The body of a drive wheel, 200 a year. It carries a polyurethane tyre, 150 mm outside, 126 inside and 40 wide, which is cast onto it and must not creep round or sideways.

All positions are from the wheel's mid-plane. The shaft is 20 mm in diameter, with a 6 x 6 x 25 round-ended key centred on the mid-plane and standing 2.5 mm out of the shaft. Inboard, a 26 mm ring on the shaft stops the wheel with its face at 15 mm. Outboard, the shaft ends at 16 mm, and a 25 mm washer with a central screw must clamp the wheel, not the shaft.

The wheel carries up to 1000 N and drives with 11.4 N m at peak. It runs indoors on floors that are mopped wet.

Rim, web and hub turned from solid would waste most of a 126 mm bar, and 200 a year don't pay for a die. So the core is sand cast in iron, with both dishes left as cast at 3° draft and 4 mm radii. Turning finishes the outside, the bore and the end faces of rim and hub, a broach cuts the keyway, and paint protects the dishes and all of the end faces that the ring and the washer don't cover.

The hub runs from 15 mm inboard to 17 mm outboard. That is 1 mm past the shaft's end, so the washer clamps the hub. Peak torque puts 11.4 / 0.010 = 1140 N on the key; over 19 mm of straight flank, 2.5 high, that is 24 MPa. The 44 mm hub leaves about 9 mm of iron over the keyway.

The web is 6 mm thick. Two grooves round the rim, 4 wide and 1.5 deep, lock the tyre sideways and add bonding area. The rim keeps about 4 mm under them.

CAD program (CadQuery, mm):

```python
"""Wheel core."""

import math
import cadquery as cq

TREAD_W = 40
CORE_D, RIM_D, WEB_T, HUB_D, HUB_IN, HUB_OUT = 126, 114, 6, 44, 15, 17
DRAFT, CAST_R = 3, 4
RIM_CHAMFER, HUB_CHAMFER = 0.5, 1  # the rim's is turned, the hub's cast
LOCK_AT, LOCK_W, LOCK_DEEP = 9, 4, 1.5  # grooves that lock the tread
SHAFT_D = 20
KEY_W = 6
KEY_HUB = 2.8


def tan(degrees):
    return math.tan(math.radians(degrees))


def turned(profile):
    """A round piece, from the (diameter, z) corners of its half section."""
    points = [(d / 2, z) for d, z in profile]
    return cq.Workplane("XZ").polyline(points).close().revolve(360, (0, 0), (0, 1))


def rings(body, corners):
    """The round edges of a body at the given (diameter, z) corners."""
    return body.edges("%CIRCLE").filter(
        lambda e: any(abs(2 * e.radius() - d) < 0.01 and abs(e.Center().z - z) < 0.01 for d, z in corners)
    )


def core_rim():
    """The core's outside, with the two grooves that lock the tread."""
    rim = [(CORE_D, -TREAD_W / 2)]
    for z in (-LOCK_AT, LOCK_AT):
        rim += [(CORE_D, z - LOCK_W / 2), (CORE_D - 2 * LOCK_DEEP, z - LOCK_W / 2), (CORE_D - 2 * LOCK_DEEP, z + LOCK_W / 2), (CORE_D, z + LOCK_W / 2)]
    return rim + [(CORE_D, TREAD_W / 2)]


def dish(side, hub, rim=TREAD_W / 2):
    """One cast hollow between rim and hub, from the rim inward."""
    lean = lambda z: 2 * (z - WEB_T / 2) * tan(DRAFT)
    return [(RIM_D + lean(rim), side * rim), (RIM_D, side * WEB_T / 2), (HUB_D, side * WEB_T / 2), (HUB_D - lean(hub), side * hub)]


outer, inner = dish(1, HUB_OUT), dish(-1, HUB_IN)
bore = [(SHAFT_D + 1, HUB_OUT), (SHAFT_D, HUB_OUT - 0.5), (SHAFT_D, 0.5 - HUB_IN), (SHAFT_D + 1, -HUB_IN)]

core = turned(core_rim() + outer + bore + inner[::-1])
core = rings(core, outer[1:3] + inner[1:3]).fillet(CAST_R)
for corner, size in ((0, RIM_CHAMFER), (-1, HUB_CHAMFER)):
    core = rings(core, [outer[corner], inner[corner]]).chamfer(size)
keyway = cq.Workplane("XY").box(2 * KEY_HUB, KEY_W, TREAD_W).translate((SHAFT_D / 2, 0, 0))

result = core.cut(keyway)
```
